- Closes the rear of a servo motor's housing and carries rear bearing, brake and encoder. 12,000 a year.
- Datum: shaft axis on the housing's rear face, z forward, angles from the horizontal.
- Housing: 89 mm square, corners notched to 29 mm from both axes; bore 81 H7; M4 threads at (±24, ±40).
- Brake magnet: 72 mm round, back at z = 0, M4 threads at radius 31.5, at 90, 210 and 330°.
- Bearing 6202 (35 x 11): z = -2 to -13, outer ring clamped by a flat plate; three M3 screws at radius 21.3, at 90, 210 and 330°.
- Encoder base: skirt bore 50.15 mm, stands at z = -12.8; three M3 screws at radius 21.3, at 30, 150 and 270°.
- Encoder cover: 80 mm outside, 74 inside, rim at z = -7.8 on a 1 mm gasket squeezed to 0.8; M4 screws at radius 33.5, at 45° and every 90°.
- Loads: 131 N radial, 277 N rearward, 7.4 N m from the brake.
- IP65 at the housing joint and the cover joint.

Everything here must be true to one axis, so one casting carries all the seats and a lathe finishes them. A380 die-casting suits 12,000 a year and gives pockets, lobes and lips for nothing.

- A 6 mm long spigot of 80.94 mm centres the bracket in the housing. Its groove leaves 1.18 mm for a 1.5 mm O-ring, a squeeze of 21 per cent. The inside of the same ring, 72.2 mm, centres the brake.
- The bearing seat runs from a shoulder at -2 to -12.8, so the outer ring stands 0.2 mm proud and the plate grips the ring, not the casting.
- Six lobes round the 42 mm boss take the M3 screws, with 2.3 mm of metal between thread and seat. Their outsides are turned to 50 mm and centre the encoder base.
- Four lips, 73.6 mm across, centre the cover. Pads 0.8 mm high stop the gasket's squeeze.
- The bracket itself is 7 mm thick, with 3.5 mm pockets behind the brake to save metal.

CAD program (FreeCAD, mm):

```python
"""Rear bracket."""

import math
import FreeCAD as App
import Part
from FreeCAD import Vector

DRAFT, CORE_DRAFT, STOCK = 1, 3, 0.5
LEAD_IN = 0.5
GASKET_GAP = 0.8
COVER_PAD_D = 8
SPIGOT_L, SPIGOT_PLAY, GROOVE_W, GROOVE_DEPTH, GROOVE_AT = 6, 0.06, 2, 1.15, 2
TAP_DRILL = {3: 2.5, 4: 3.3, 5: 4.2}
CLEARANCE = {3: 3.4, 4: 4.5}
DRILL_POINT = 140
FLANGE = 90
CORNER_D = 120
NOTCH = 29.5
COVE = 6
TIE_X = 24
TIE_Y = 40
TIE_NOTCH_W = 8.4
TIES = [(sx * TIE_X, sy * TIE_Y) for sx, sy in ((1, 1), (-1, 1), (-1, -1), (1, -1))]
THROAT_D = 30
REAR_BEARING = (15, 35, 11)
REAR_BORE = 81
BRACKET_T, BRACKET_EDGE_R, REAR_NOTCH_DEPTH = 7, 2, 4
BRACKET_POCKET, REAR_SHOULDER = 3.5, 2
RETAINER_GAP = 0.2  # the outer ring stands proud by this, and by 0.04 with the narrowest bearing in the deepest seat
REAR_BOSS_D, LOBE_D, LOBE_R, LOBE_PILOT_D, LOBE_PILOT_L = 42, 8.4, 21.3, 50, 2.5
RETAINER_ANGLES, ENCODER_ANGLES = (90, 210, 330), (30, 150, 270)
LOBE_THREAD, LOBE_HOLE, LOBE_CORE_D, LOBE_CORE = 7.5, 9.5, 2.2, 8
LIP_H, LIP_T, LIP_PLAY = 2.5, 1.5, 0.2
REAR_BOSS_END = RETAINER_GAP - REAR_SHOULDER - REAR_BEARING[2]
BRAKE_D = 72
BRAKE_PLAY = 0.2
BRAKE_PCR = 31.5
BRAKE_MOUNT_ANGLES = (90, 210, 330)
COVER_D = 80
COVER_WALL = 3
COVER_SCREW_R = 33.5
COVER_ANGLES = (45, 135, 225, 315)
DOWN = Vector(0, 0, -1)


def slope(degrees):
    return math.tan(math.radians(degrees))


def polar(radius, degrees):
    return radius * math.cos(math.radians(degrees)), radius * math.sin(math.radians(degrees))


def circle_of(radius, angles):
    return [polar(radius, a) for a in angles]


def turned(*points):
    """A round body from its section (radius, z)."""
    corners = [Vector(r, 0, z) for r, z in points]
    face = Part.Face(Part.makePolygon(corners + corners[:1]))
    return Part.makeSolid(face.revolve(Vector(0, 0, 0), Vector(0, 0, 1), 360))


def arc_outline(z, arcs):
    """A closed wire through arcs (x, y, radius, from, to), with straight lines across the gaps."""
    points = []
    for x, y, r, start, end in arcs:
        on_arc = circle_of(r, (start, (start + end) / 2, end))
        points.append([Vector(x + dx, y + dy, z) for dx, dy in on_arc])
    edges = []
    for i, arc in enumerate(points):
        edges.append(Part.Arc(*arc).toShape())
        following = points[(i + 1) % len(points)][0]
        if arc[2].distanceToPoint(following) > 1e-5:
            edges.append(Part.LineSegment(arc[2], following).toShape())
    return Part.Wire(edges)


def drafted(outline, z, amount, taper, *sizes):
    """A body from z to z + amount; outline(inset, *sizes) gives the arcs of its section."""
    inset = abs(amount) * slope(taper)
    return Part.makeLoft([arc_outline(z, outline(0, *sizes)), arc_outline(z + amount, outline(inset, *sizes))], True, True)


def tapped_hole(size, thread, depth):
    """A blind tapped hole that runs from z = 0 down, with the tap drill's point."""
    r = TAP_DRILL[size] / 2
    return turned((0, 0), (size / 2, 0), (size / 2, -thread), (r, -thread), (r, -depth), (0, -depth - r / slope(DRILL_POINT / 2)))


def frame_outline(inset, edge_r):
    """The bracket's outline, a square with notched corners."""
    far, near, cove = FLANGE / 2 - edge_r, NOTCH - edge_r, NOTCH + COVE
    arcs = []
    for turn in (0, 90, 180, 270):
        for x, y, r, start, end in (
            (far, near, edge_r - inset, 0, 90),
            (cove, cove, COVE + inset, 270, 180),
            (near, far, edge_r - inset, 0, 90),
        ):
            cx, cy = polar(math.hypot(x, y), math.degrees(math.atan2(y, x)) + turn)
            arcs.append((cx, cy, r, start + turn, end + turn))
    return arcs


def boss_outline(inset, corner):
    """The bearing boss with its screw lobes."""
    reach, lobe_reach = REAR_BOSS_D / 2 + corner, LOBE_D / 2 + corner
    a = math.degrees(math.acos((reach**2 + LOBE_R**2 - lobe_reach**2) / (2 * reach * LOBE_R)))
    x, y = polar(reach, a)
    b = math.degrees(math.atan2(y, x - LOBE_R))
    arcs = []
    for angle in sorted(RETAINER_ANGLES + ENCODER_ANGLES):
        arcs += [
            (*polar(reach, angle - a), corner + inset, angle + 180 - a, angle + 180 - b),
            (*polar(LOBE_R, angle), LOBE_D / 2 - inset, angle - b, angle + b),
            (*polar(reach, angle + a), corner + inset, angle + 180 + b, angle + 180 + a),
            (0, 0, REAR_BOSS_D / 2 - inset, angle + a, angle + 60 - a),
        ]
    return arcs


def tie_notch(inset, x, y):
    """Pocket for a tie screw's head, open to the top or bottom edge."""
    low, high = sorted((y, y + math.copysign(2 * TIE_NOTCH_W, y)))
    r = TIE_NOTCH_W / 2 - inset
    return [(x, low, r, 180, 360), (x, high, r, 0, 180)]


def sector(inset, bore, outside, rib, a, b, corner):
    """The space between the radial ribs at angles a and b."""
    inner, outer = bore / 2 + corner, outside / 2 - corner
    i = math.degrees(math.asin((rib / 2 + corner) / inner))
    o = math.degrees(math.asin((rib / 2 + corner) / outer))
    r = corner - inset
    return [
        (*polar(outer, a + o), r, a - 90, a + o),
        (0, 0, outside / 2 - inset, a + o, b - o),
        (*polar(outer, b - o), r, b - o, b + 90),
        (*polar(inner, b - i), r, b + 90, b - i + 180),
        (0, 0, bore / 2 + inset, b - i, a + i),
        (*polar(inner, a + i), r, a + i + 180, a + 270),
    ]


def sectors(z, amount, taper, bore, outside, rib, angles, corner):
    """Bodies between radial ribs, where the ribs leave room."""
    angles = sorted(angles)
    gaps = zip(angles, angles[1:] + [angles[0] + 360])
    covered = 2 * math.degrees(math.asin(rib / outside))
    return [drafted(sector, z, amount, taper, bore, outside, rib, a, b, corner) for a, b in gaps if b - a > covered]


def spigot_profile(bore, face, way):
    """From the joint face along a spigot with its O-ring groove, to the lead-in at its end."""
    r = (bore - SPIGOT_PLAY) / 2
    steps = [(r, 0), (r, GROOVE_AT), (r - GROOVE_DEPTH, GROOVE_AT), (r - GROOVE_DEPTH, GROOVE_AT + GROOVE_W), (r, GROOVE_AT + GROOVE_W), (r, SPIGOT_L - LEAD_IN), (r - 2 * LEAD_IN, SPIGOT_L + LEAD_IN)]
    return [(radius, face + way * z) for radius, z in steps]


def bearing_seat_profile(diameter, mouth, floor):
    """A seat that opens to the rear, from its lead-in to its shoulder."""
    return [(diameter / 2 + 2 * LEAD_IN, mouth - LEAD_IN), (diameter / 2, mouth + LEAD_IN), (diameter / 2, floor), (THROAT_D / 2, floor)]


def rear_bracket_casting():
    """The bracket as it leaves the die; z = 0 is the face that meets the housing."""
    boss_end = REAR_BOSS_END - STOCK
    spigot, pilot, seat, throat = REAR_BORE / 2 + STOCK, BRAKE_D / 2 - 0.4, REAR_BEARING[1] / 2 - 0.3, THROAT_D / 2 - 0.3
    lip = COVER_D / 2 - COVER_WALL - LIP_PLAY
    casting = drafted(frame_outline, STOCK, -BRACKET_T - STOCK, DRAFT, BRACKET_EDGE_R)
    casting = casting.fuse(turned((pilot - 0.15, STOCK), (spigot, STOCK), (spigot - 0.2, SPIGOT_L), (pilot + 0.15, SPIGOT_L)))
    # bearing boss with six screw lobes, cored for the tap drill
    boss = drafted(boss_outline, -BRACKET_T, boss_end + BRACKET_T, 2 * DRAFT, 1.5)
    casting = casting.fuse(boss).removeSplitter()
    root = [e for e in casting.Edges if abs(e.CenterOfMass.z + BRACKET_T) < 0.01 and math.hypot(e.CenterOfMass.x, e.CenterOfMass.y) < LOBE_R + LOBE_D]
    casting = casting.makeFillet(1, root)
    cores = [
        Part.makeCone(LOBE_CORE_D / 2, LOBE_CORE_D / 2 - LOBE_CORE * slope(1.5 * DRAFT), LOBE_CORE, Vector(x, y, boss_end))
        for x, y in circle_of(LOBE_R, RETAINER_ANGLES + ENCODER_ANGLES)
    ]
    casting = casting.cut(cores)
    # four lips that centre the cover
    lips = sectors(-BRACKET_T, -LIP_H, CORE_DRAFT, 2 * (lip - LIP_T), 2 * lip, 36, COVER_ANGLES, 0.5)
    # four pads on which the cover's columns seat
    inset = GASKET_GAP * slope(CORE_DRAFT)
    inside_lips = Part.makeCone(lip, lip - inset, GASKET_GAP, Vector(0, 0, -BRACKET_T), DOWN)
    pads = [
        Part.makeCone(COVER_PAD_D / 2, COVER_PAD_D / 2 - inset, GASKET_GAP, Vector(x, y, -BRACKET_T), DOWN).common(inside_lips)
        for x, y in circle_of(COVER_SCREW_R, COVER_ANGLES)
    ]
    casting = casting.multiFuse(lips + pads).removeSplitter()
    # pockets behind the brake
    pockets = sectors(STOCK, -BRACKET_POCKET - STOCK, 2 * CORE_DRAFT, LOBE_PILOT_D, BRAKE_D - 4, 9, BRAKE_MOUNT_ANGLES + COVER_ANGLES, 2)
    casting = casting.cut(pockets)
    notches = [drafted(tie_notch, REAR_NOTCH_DEPTH - BRACKET_T, -REAR_NOTCH_DEPTH - 1, -CORE_DRAFT, x, y) for x, y in TIES]
    casting = casting.cut(notches)
    return casting.cut(turned((0, STOCK), (throat - 0.2, STOCK), (throat, -REAR_SHOULDER - STOCK), (seat - 0.5, -REAR_SHOULDER - STOCK), (seat, boss_end), (0, boss_end)))


def brake_seat_profile():
    pilot = (BRAKE_D + BRAKE_PLAY) / 2
    return [(pilot + 2 * LEAD_IN, SPIGOT_L + LEAD_IN), (pilot, SPIGOT_L - LEAD_IN), (pilot, 0), (THROAT_D / 2, 0)]


def lobe_pilot_profile():
    r = LOBE_PILOT_D / 2
    return [(r - LEAD_IN, REAR_BOSS_END), (r, REAR_BOSS_END + LEAD_IN), (r, REAR_BOSS_END + LOBE_PILOT_L), (r + 2, REAR_BOSS_END + LOBE_PILOT_L)]


def through_hole(x, y, radius):
    return Part.makeCylinder(radius, 40, Vector(x, y, -20))


far, seat = CORNER_D / 2, bearing_seat_profile(REAR_BEARING[1], REAR_BOSS_END, -REAR_SHOULDER)
bracket = rear_bracket_casting()
bracket = bracket.cut(turned(*spigot_profile(REAR_BORE, 0, 1), (far, SPIGOT_L + LEAD_IN), (far, 0)))
bracket = bracket.cut(turned((0, SPIGOT_L + LEAD_IN), *brake_seat_profile(), *seat[::-1], (0, REAR_BOSS_END - LEAD_IN)))
bracket = bracket.cut(turned((0, REAR_BOSS_END), *lobe_pilot_profile(), (LOBE_PILOT_D / 2 + 2, REAR_BOSS_END - 1), (0, REAR_BOSS_END - 1)))
holes = [through_hole(x, y, CLEARANCE[4] / 2) for x, y in TIES + circle_of(BRAKE_PCR, BRAKE_MOUNT_ANGLES)]
holes += [through_hole(x, y, 4 / 2) for x, y in circle_of(COVER_SCREW_R, COVER_ANGLES)]
for x, y in circle_of(LOBE_R, RETAINER_ANGLES + ENCODER_ANGLES):
    hole = tapped_hole(3, LOBE_THREAD, LOBE_HOLE)
    hole.Placement = App.Placement(Vector(x, y, REAR_BOSS_END), App.Rotation(Vector(1, 0, 0), 180))
    holes.append(hole)
bracket = bracket.cut(holes)

result = bracket.removeSplitter()
Part.show(result)
```
